A raised cover on a boat's roof, four a year, shelters two 140 mm engine-room air holes from spray and carries small lights and cameras under 1 kg each; x runs aft from its fore foot, and the roof ends at x 515. The house sides that close its ends stand 806 mm from the centre line at the fore foot, spread by 4 degrees aft and lean in by 8.5 degrees, and the mast's foot stands 248 mm above the roof, held by two 10 mm cheeks, 180 mm long, that pass through the cover at x 197, 55 mm each side of the centre; its two light stays end on the cover at x 90, y ±138. M20 × 1.5 studs stand at x 350, y ±705, at x 115, y ±680 and at x 327, 497 mm to port, and four M25 × 1.5 cable sockets at x 385, from 255 to 390 mm to port.

The cheeks carry the mast down to the roof, so the cover itself bears only small fittings and two stays beside its stiff fore fold. Sheet of 4 mm is enough, and 5052 folds without cracking at a 6 mm inside radius. One sheet with two folds makes the fore face, top and aft face. Its folds have no seam that could leak; on top, the slots round the cheeks and the seams along the house sides must be welded tight.

Air passes through the aft face, away from spray thrown up ahead. Each side has five upright slots of 150 × 36 mm at 90 mm pitch. Together they open 5 × 5,120 = 25,600 mm², against 15,400 mm² for the air hole they serve, so they don't throttle it.

The ends are trimmed to the leaning house sides. The stud and socket holes are threaded in the sheet. Two slots take the cheeks, with 1.5 mm of room for the plate's tolerance. Everything is laser-cut before folding, and the threads follow in a jig.

The bare sheet would give the two stays nothing to fasten to. So before it is painted, a 6 mm eye plate of the same alloy is welded on top for each, at y ±138, with its foot from x 84 to x 114, on the flat just behind the fold. The stays lean aft by 16 degrees, so their lines, which meet the top at x 90, cross the middle of the eyes, at x 99, 31 mm higher. The holes are there, 11 mm wide for a 10 mm shackle pin.

The model, in build123d:

```python
"""Plinth, where it stands in the boat: x runs aft from the boat's nose, so that the fore foot lies at x = 4415, y to starboard, and z up from the underside of the keel."""

import math
from functools import cache
from build123d import *

SHEER_Z, SHEER_ANGLE = 1725, 1.2  # top of the deck at the nose, and its fall aft
SHOULDER_X, RUN_ANGLE = 4000, 4  # the rolled bow ends here, and the sides run on straight
HOUSE_HALF, HOUSE_RADIUS, TUMBLEHOME = 928, 12000, 8.5
KEEL_Z, DEADRISE = 445, 13
FOREFOOT_X, FOREFOOT_RADIUS = 2300, 6000
ROCKER_X, ROCKER_RADIUS, ROCKER_ANGLE = 4700, 20000, 3.5
DECK_T = 5
HOUSE_T = 4
KEEL_T = 10
GAP = 0.1  # fit-up of the welded seams
SLOT_ROOM = 1.5
FOLD_R = 6  # inside radius on the brake
ROOF_X = 3424
ROOF_Z = 2664
PLINTH_X, PLINTH_Z = (4415, 4490, 4840, 4922), 2888  # fore foot, fore edge, aft edge, aft foot
LOUVRE, LOUVRE_PITCH, LOUVRE_Y, LOUVRES = (150, 36), 90, 480, 5  # air slots in the plinth's aft face, each side
BOX_X, BOX_HALF, BOX_RADIUS, BOX_TAPER = 5320, 198, 1800, 13  # the ballast keel's shoulder, from which it tapers aft
MAST_X = 4572
MAST_W = 100
CHEEK = (180, 235)
SIDE_CAMERA_AT = (4765, 705)
SIDE_LIGHT_AT = (4530, 680)
STAFF_FOOT = (4742, -497)
MAST_PLUGS = [(4800, y) for y in (-255, -300, -345, -390)]
STAY_EYE_AT, STAY_EYE, STAY_HOLE = (4514, 138), (30, 31, 6), 11  # the eyes of the mast's stays: width, height of the hole over the top, and thickness; for a shackle pin of 10
STUD = 20
GLAND = 25
SIDES = (-1, 1)  # port, starboard


def tan(angle):
    return math.tan(math.radians(angle))


def sin(angle):
    return math.sin(math.radians(angle))


def cos(angle):
    return math.cos(math.radians(angle))


def sheer(x):
    return SHEER_Z - x * tan(SHEER_ANGLE)


def roof(x):
    return ROOF_Z - (x - ROOF_X) * tan(SHEER_ANGLE)


PLINTH = [(PLINTH_X[0], roof(PLINTH_X[0]) + 1.2), (PLINTH_X[1], PLINTH_Z), (PLINTH_X[2], PLINTH_Z), (PLINTH_X[3], roof(PLINTH_X[3]) + 1.4)]  # its square edges stand on their inner corners


class Skin:
    def __init__(self, plane, radius, run=9000):
        self.plane, self.radius, self.run = plane, radius, run


def side_skin(half, axis, radius):
    axis, run = Vector(axis).normalized(), Vector(1, -tan(RUN_ANGLE), -tan(SHEER_ANGLE))
    return Skin(Plane((SHOULDER_X, -half, sheer(SHOULDER_X)), x_dir=run - axis * run.dot(axis), z_dir=axis), radius)


HOUSE = side_skin(HOUSE_HALF, (0, tan(TUMBLEHOME), 1), HOUSE_RADIUS)
BOTTOM = Skin(Plane((FOREFOOT_X, 0, KEEL_Z), x_dir=(1, 0, 0), z_dir=(0, -cos(DEADRISE), sin(DEADRISE))), FOREFOOT_RADIUS, ROCKER_X - FOREFOOT_X)
KEEL_BOX = Skin(Plane((BOX_X, -BOX_HALF, 0), x_dir=(cos(BOX_TAPER), sin(BOX_TAPER), 0), z_dir=(0, 0, 1)), BOX_RADIUS)


def skin_line(skin, inset=0):
    with BuildLine() as line:
        JernArc((0, inset), (-1, 0), skin.radius - inset, -45 if skin is KEEL_BOX else -35)
        Line((0, inset), (skin.run, inset))
        if skin is BOTTOM:
            rocker = JernArc((skin.run, inset), (1, 0), ROCKER_RADIUS - inset, ROCKER_ANGLE)
            Line(rocker @ 1, rocker @ 1 + rocker % 1 * 3000)
    return line.wire()


@cache
def within(skin, inset=GAP):
    """All that lies so deep inside a skin, or deeper."""
    line = skin_line(skin, inset)
    fore, *_, aft = (Vector(v) for v in line.vertices().sort_by(Axis.X))
    with BuildPart() as room:
        with BuildSketch(skin.plane):
            with BuildLine():
                add(line)
                Polyline(fore, (fore.X, 3000), (aft.X, 3000), aft)
            make_face()
        extrude(amount=2500, both=True)
    return room.part


@cache
def between_sides():
    return within(HOUSE) & mirror_of(within(HOUSE))


def mirror_of(part):
    return part.mirror(Plane.XZ)


def folded(points, bounds):
    """House plate with its outside on a profile in x and z, trimmed to bounds with square edges."""
    with BuildLine() as line:
        FilletPolyline(*[(x, -1500, z) for x, z in points], radius=FOLD_R + HOUSE_T)
    return plated(Shell.extrude(line.wire(), (0, 3000, 0)), bounds, HOUSE_T, Vector(PLINTH_X[2] - 150, 0, KEEL_Z))


def plated(sheet, bounds, thickness, toward):
    shell = Shell([face for whole in sheet.faces() if (cut := whole & bounds) for face in cut.faces()])
    widest = shell.faces().filter_by(GeomType.PLANE).sort_by(SortBy.AREA)[-1]
    return Solid.thicken(shell, math.copysign(thickness, widest.normal_at().dot(toward - widest.center())))


def pair(at):
    return [(at[0], side * at[1]) for side in SIDES]


def pierce(places, d):
    """Holes square to a plate, at places on it."""
    with Locations(*places):
        Cylinder(d / 2, 4 * DECK_T, mode=Mode.SUBTRACT)


CHEEK_X, CHEEK_Y = MAST_X + 40, MAST_W / 2 + KEEL_T / 2  # the cheeks are welded in with the mast bolted between them as the gauge

(x0, z0), (x1, z1) = PLINTH[2:]
back = Plane(((x0 + x1) / 2, 0, (z0 + z1) / 2), x_dir=(x1 - x0, 0, z1 - z0), z_dir=(z0 - z1, 0, x1 - x0))
with BuildPart() as plinth:
    add(folded(PLINTH, between_sides()))
    with BuildSketch(back):
        with Locations(*pair((0, LOUVRE_Y))):
            with GridLocations(0, LOUVRE_PITCH, 1, LOUVRES):
                SlotOverall(*LOUVRE)
    extrude(amount=HOUSE_T + 1, both=True, mode=Mode.SUBTRACT)
    pierce([(*at, PLINTH_Z) for at in (*pair(SIDE_CAMERA_AT), *pair(SIDE_LIGHT_AT), STAFF_FOOT)], STUD)
    pierce([(*at, PLINTH_Z) for at in MAST_PLUGS], GLAND)
    with Locations(*[(CHEEK_X, side * (CHEEK_Y + SLOT_ROOM / 2), PLINTH_Z) for side in SIDES]):
        Box(CHEEK[0] + 4 * GAP, KEEL_T + SLOT_ROOM + 2 * GAP, 4 * HOUSE_T, mode=Mode.SUBTRACT)
    for side in SIDES:  # the stays' eyes, welded on top; they are drawn into the sheet, so that they are one with it
        with BuildSketch(Plane.XZ.offset(side * STAY_EYE_AT[1])):
            with Locations((STAY_EYE_AT[0], PLINTH_Z + STAY_EYE[1])):
                Circle(STAY_EYE[0] / 2)
                Rectangle(STAY_EYE[0], STAY_EYE[1] + HOUSE_T / 2, align=(Align.CENTER, Align.MAX))
                Circle(STAY_HOLE / 2, mode=Mode.SUBTRACT)
        extrude(amount=STAY_EYE[2] / 2, both=True)

result = plinth.part
```
